- Two side plates of a gripper jaw hang from a carriage plate. This part ties them together below it, so that they stay 240 mm apart.
- Each side plate is 10 mm thick and has one hole for an M6 × 20 screw, both on one axis.
- A pack that drags along the pad pushes the jaw sideways with up to 280 N.
- Room: 30 mm round the axis is free.
- It is fitted between plates that are already in place, and moves with the jaw, so mass counts.
- Needed: 120 a year.

The simplest tie is a round rod cut to the gap: 240 mm of 6061-T6 bar, sawn and tapped. Nothing needs turning.

A 280 N push along it gives under 2 MPa, so load doesn't choose the diameter. The thread does. At 16 mm, 5 mm of metal remains round an M6 thread, and each side plate gets a flat face to sit square against.

An M6 × 20 screw passes 10 mm of plate and enters the rod by 10. The threads run 12 mm deep, so the screw clamps before it bottoms.

With flush ends and no spigots, the rod slides in sideways between the fitted plates.

The model, in CadQuery:

```python
"""Jaw brace."""

import cadquery as cq

PITCH = 1  # M6
BAR_W = 40
BAR_Y = 97
BRACE_D = 16

FRAME_W = 2 * BAR_Y + BAR_W
JAW_W = FRAME_W + 6

size, engaged = 6, 10
thread = engaged + 2 * PITCH

brace = cq.Workplane("XY").circle(BRACE_D / 2).extrude(JAW_W / 2, both=True)
for side in ("<Z", ">Z"):
    brace = brace.faces(side).workplane().hole(size - PITCH, thread + 3 * PITCH)
    brace = brace.faces(side).workplane().hole(size, thread)

result = brace
```
